Holds the front caster wheel of a cleaning robot and swivels freely with it.

- Datum: the vertical swivel axis and the floor.
- Wheel: 24 mm across, 14.4 wide at the hub, on a 3 mm steel axle 21.5 long. The axle lies 6 mm behind the swivel axis and 12 mm up.
- Swivel pin: 5 mm steel, turning with this part. Its 8.5 mm head, 1.5 thick, bears upward against this part at 27.5 mm.
- The carrier's thrust face, 10 mm across, is at 33 mm. The carrier's arms start at 36 mm.
- All of it turns in a round well 46 mm across, through which hair and dirt should not get in. At a step the carrier lowers it all by 14 mm, and then draws it back into the well.
- Load: about 15 N rolling, and up to 48 N when the robot lands off a step.
- Wet floors, grit. 200,000 a year.

Two cheeks carry the axle, and a dome over them closes the well. The dome is 42 mm across, which leaves a gap of 2 mm all round while the fork turns. Lowered at a step, it leaves the well open until it is drawn back. Its wall is about 2 mm, and the wheel's top clears its roof by 3.5.

Glass-filled nylon keeps its grip on pressed pins and stands water. The swivel pin goes into a 4.96 mm bore and the axle into 2.98 mm holes, so both turn with the fork and need no clips in it. A neck 9.4 mm across rises to the thrust face at 33 mm.

The cheeks are 3.7 mm thick at the roof and taper to 3.4 at the axle, where they stand 7.5 mm from the middle, just clear of the hub. At 48 N each axle hole bears 24 / (3 x 3.4) = 2.4 MPa. They end 9 mm above the floor.

The mould opens vertically at the dome's rim. Only the axle holes lie across the pull, and two side pins form them.

The model, in build123d:

```python
"""Caster fork."""

import math
from build123d import *

DRAFT = 0.6
LEAD_IN = 0.3
ORIGIN = (0, 0)
CASTER_TRAIL = 6
CASTER_D = 24
FORK_UNDER = 27.5
FORK_TOP = 33


def rect(x0, x1, y0, y1, r=0):
    with BuildSketch() as sketch:
        with Locations(((x0 + x1) / 2, (y0 + y1) / 2)):
            RectangleRounded(abs(x1 - x0), abs(y1 - y0), r) if r else Rectangle(abs(x1 - x0), abs(y1 - y0))
    return sketch.sketch


def discs(d, *spots):
    with BuildSketch() as sketch:
        with Locations(*(spots or [ORIGIN])):
            Circle(d / 2)
    return sketch.sketch


def drafted(outline, z0, z1, lean=DRAFT):
    """Solids that have the outline at z0 and lean in towards z1."""
    solids = [Solid.extrude(face.moved(Pos(0, 0, z0)), (0, 0, z1 - z0)) for face in outline.faces()]
    neutral = Plane((0, 0, z0), z_dir=(0, 0, z1 - z0))
    return [s.draft([f for f in s.faces() if abs(f.normal_at().Z) < 0.5], neutral, lean) if lean else s for s in solids]


def pad(outline, z0, z1, lean=DRAFT, mode=Mode.ADD):
    add(drafted(outline, z0, z1, lean), mode=mode)


def revolved(*profile, angle=360):
    """A profile of (radius, z) turned about Z."""
    return Solid.revolve(Face(Wire.make_polygon([(r, 0, z) for r, z in profile])), angle, Axis.Z)


def lathe(*profile, mode=Mode.ADD):
    add(revolved(*profile), mode=mode)


def holes(spots, d, z0, z1, lean=0.0, lead=LEAD_IN):
    """Holes from their mouth at z0, which has a lead-in, to z1."""
    r, way = d / 2 - abs(z1 - z0) * math.tan(math.radians(lean)), math.copysign(1, z1 - z0)
    solid = revolved((0, z0), *([(d / 2 + lead, z0), (d / 2, z0 + way * lead)] if lead else [(d / 2, z0)]), (r, z1), (0, z1))
    add([solid.moved(Pos(*spot)) for spot in spots], mode=Mode.SUBTRACT)


def sideways(plane, outline, z0, z1, lean=1):
    """Side cores: the outline on a plane, drafted from z0 to z1 along its normal."""
    return [solid.moved(plane.location) for solid in drafted(outline, z0, z1, lean)]


RIGHT = Plane.YZ  # sketches in (y, z), looking at the right side


def fork_blank():
    with BuildPart() as fork:
        lathe((0, FORK_UNDER), (14, FORK_UNDER), (17.6, 25), (19, 20), (19.1, 16.5), (21, 16.5), (20.9, 20.4), (19.3, 26.2), (14.7, 29.8), (4.8, 29.8), (4.7, FORK_TOP), (0, FORK_TOP))
        for side in (1, -1):
            pad(rect(side * 7.3, side * 11, -CASTER_TRAIL - 4.5, 3), FORK_UNDER + 0.5, 9)
        holes([ORIGIN], 4.96, FORK_UNDER, FORK_TOP)
    return fork.part


def fork_pins(side):
    return sideways(RIGHT, discs(2.98, (-CASTER_TRAIL, CASTER_D / 2)), side * 12.5, side * 7, 0)


with BuildPart() as fork:
    add(fork_blank())
    add(fork_pins(1) + fork_pins(-1), mode=Mode.SUBTRACT)

result = fork.part
```
